Design the left half of the hood over a small robot's elbow, where it covers a roll drive and a circuit board; a right half meets it on the middle plane. Taking x forward and z up from the elbow axis and y from the middle plane, it screws to M3 threads facing +y at (21, 43, 123.5) and (-107, 40, 109), and surrounds half of a Ø71 bearing boss that faces forward at z = 90 and ends at x = 45. Inside, the elbow casting reaches z = 129.5 and the board's leads x = -153 near the middle; outside, the upper arm's plate stands at y = 58 and its rounded end, R43.5 about the elbow axis, stands in to y = 45 and turns past the lower edge. A tray closes the elbow's rear from below: its rim, 47.5 from the middle plane and rounded to that radius about x = -103, stands up inside the hood to z = 22.5. Dry indoor use, no load but handling, 800 a year.

Splitting the hood on the middle plane lets this half draw straight out along y. I mould it in ABS with 2.5 mm walls and inside corners of half that radius.

The side is slightly crowned and reaches y = 55, which leaves 3 mm to the arm's plate. The rear is round and ends at x = -158, clear of the leads. Below, an arch of about 46 mm radius lets the arm's end turn past. Behind it the lower edge laps 3 to 5 mm over the tray's rim, with at least 0.6 mm of room. The front has half of a Ø73 hole, 1 mm clear of the bearing boss all round; since it opens at the seam, it needs no slide.

Both screws sit in recesses along the draw. The front one has 2 mm of plastic under its head, the rear one 10 mm, because there the wall stands further from its thread. The edge at the seam is set back 0.15 mm, so the halves never force each other apart. The front's lower edge leans 3° where the mould shuts.

The model, in FreeCAD:

```python
"""Far hood."""

import math
import FreeCAD as App
import Part
from FreeCAD import Vector

ELBOW_OFFSET = 90
DRAFT = math.tan(math.radians(1.2))
SHUT_ANGLE = 3  # where the halves of a mould shut on each other
SHUT = math.tan(math.radians(SHUT_ANGLE))
WALL, COVE = 2.5, 0.5  # mouldings, and the radius of their inside corners in walls
CLEAR = {2: 2.4, 2.5: 2.9, 3: 3.4, 4: 4.5, 5: 5.5, 6: 6.6, 8: 9}
WELL_D, BOSS_D = 6.2, 9.6  # a cover screw's recess, and its boss
FLOORS = {"lid": 2, "back": 2, "side": 1.8, "arm": 1.5, "hood": (2, 10), "pan": (2, 4), "forearm": 7, "wrist": 10}  # plastic under those screws' heads
SEAM = 0.15  # half the gap between two shells
HOOD_FRONT, HOOD_AXIS, HOOD_TOP, HOOD_LOW, HOOD_CHIN, HOOD_ARCH, HOOD_EYE = 45, -103, 137, 17.5, 44.5, 46, 36.5
HOOD_SIDE = [(50.6, HOOD_LOW), (55, 88), (52.5, HOOD_TOP)]
HOOD_FALL, HOOD_CROWN, HOOD_EDGE = [(-62, HOOD_TOP), (-162, 113)], 3.8, 2
HOOD_SCREWS = [(21, 43, 123.5), (-107, 40, 109)]
X = Vector(1, 0, 0)
Y = Vector(0, 1, 0)
Z = Vector(0, 0, 1)


def block(x, y, z):
    """A box between limits."""
    x, y, z = sorted(x), sorted(y), sorted(z)
    return Part.makeBox(x[1] - x[0], y[1] - y[0], z[1] - z[0], Vector(x[0], y[0], z[0]))


def screw_well(at, out, floor, height=30):
    """A cover screw's hole from the boss's foot at at, and the recess for its head above floor."""
    r = CLEAR[3] / 2
    hole = Part.makeCone(r, r + DRAFT * floor / 2, floor + 0.3, at - out * 0.3, out)
    recess = Part.makeCone(WELL_D / 2, WELL_D / 2 + DRAFT * height / 2, height, at + out * floor, out)
    return hole.fuse(recess)


def screw_boss(at, out, height):
    return Part.makeCone(BOSS_D / 2, BOSS_D / 2 + DRAFT * height, height, at, out)


def hood_body(wall):
    """The near half of the hood: crowned side, round rear, and a crowned top that falls to the rear."""
    (r0, z0), (r1, z1), (r2, z2) = HOOD_SIDE

    def side_view(y):
        drop, lean = wall + 0.9 * DRAFT * y + (HOOD_CROWN - 0.9 * DRAFT * 56) * (y / 56) ** 2, DRAFT * y
        below = (12 + lean - SHUT * y) * bool(wall)
        (ax, az), (cx, cz) = [(x, z - drop) for x, z in HOOD_FALL]
        front, low, chin, r = HOOD_FRONT - wall - lean, HOOD_LOW + lean - below, HOOD_CHIN + lean - 5 - below, HOOD_ARCH + lean - 1 - below
        a, c = Vector(ax, -y, az), Vector(cx, -y, cz)
        p = Vector(-math.sqrt(r * r - low * low), -y, low)
        q = Vector(math.sqrt(r * r - chin * chin), -y, chin)
        # The top is level where its fall begins
        fall_r = ((ax - cx) ** 2 + (az - cz) ** 2) / (2 * (az - cz))
        half = math.asin((ax - cx) / fall_r) / 2
        middle = Vector(ax - fall_r * math.sin(half), -y, az - fall_r * (1 - math.cos(half)))
        fall = Part.Arc(a, middle, c).toShape()
        rear = Part.makePolygon([c, Vector(cx, -y, low), p])
        arch = Part.Arc(p, Vector(-r / 2, -y, r * math.sqrt(0.75)), q).toShape()
        face = Part.makePolygon([q, Vector(front, -y, chin), Vector(front, -y, az), a])
        return Part.Wire([fall] + rear.Edges + [arch] + face.Edges)

    def at_axis(y, z):
        return Vector(HOOD_AXIS, y, z)

    start, end = at_axis(wall - r0, z0), at_axis(wall - r2, z2)
    arc = Part.Arc(start, at_axis(wall - r1, z1), end).toShape()
    inner = Part.makePolygon([
        end,
        at_axis(wall - r2 + 0.5, z2 + 5),
        at_axis(0, z2 + 5),
        at_axis(0, z0 - 14),
        at_axis(wall - r0 + 1.8, z0 - 14),
        start,
    ])
    section = Part.Face(Part.Wire([arc] + inner.Edges))
    hood = section.extrude(X * 160)
    hood = hood.fuse(section.revolve(Vector(HOOD_AXIS, 0, 0), -Z, 90)).removeSplitter()
    hood = hood.common(Part.makeLoft([side_view(y) for y in (0, 28, 56)], True, False))
    if wall:
        # The rim and the front's edges, without the smooth joints across the top and down the side
        edges = [
            e for e in hood.Edges
            if e.CenterOfMass.y < -1 and e.CenterOfMass.z > HOOD_CHIN
            and (e.BoundBox.XLength > 10 or e.CenterOfMass.x > 0)
        ]
        hood = hood.makeFillet(COVE * wall, edges)
    else:
        edges = [e for e in hood.Edges if e.CenterOfMass.y < -30 and e.CenterOfMass.z > HOOD_FALL[1][1]]
        hood = hood.makeFillet(HOOD_EDGE, edges)
    # The chin falls a little toward the seam, and the mould shuts in its plane
    chin_place = App.Placement(Vector(0, -r2, HOOD_CHIN), App.Rotation(X, -SHUT_ANGLE) * App.Rotation(Z, -SHUT_ANGLE))
    return hood.cut(block((0, 60), (-10, 70), (-40, 0)).transformed(chin_place.toMatrix()))


def hood_moulding():
    """The near half; the far half is its mirror image."""
    seats = [Vector(x, -y, z) for x, y, z in HOOD_SCREWS]
    outside = hood_body(0).common(block((-200, 100), (-80, -SEAM), (0, 200)))
    room = hood_body(WALL)
    room = room.fuse(Part.makeCylinder(HOOD_EYE, 12, Vector(HOOD_FRONT - 8, 0, ELBOW_OFFSET), X)).removeSplitter()
    for p in seats:
        room = room.cut(screw_boss(p, -Y, 16))
    hood = outside.cut(room)
    for p, floor in zip(seats, FLOORS["hood"]):
        hood = hood.cut(screw_well(p, -Y, floor))
    return hood


def make_far_hood():
    return hood_moulding().mirror(Vector(0, 0, 0), Y)


result = make_far_hood()
Part.show(result)
```
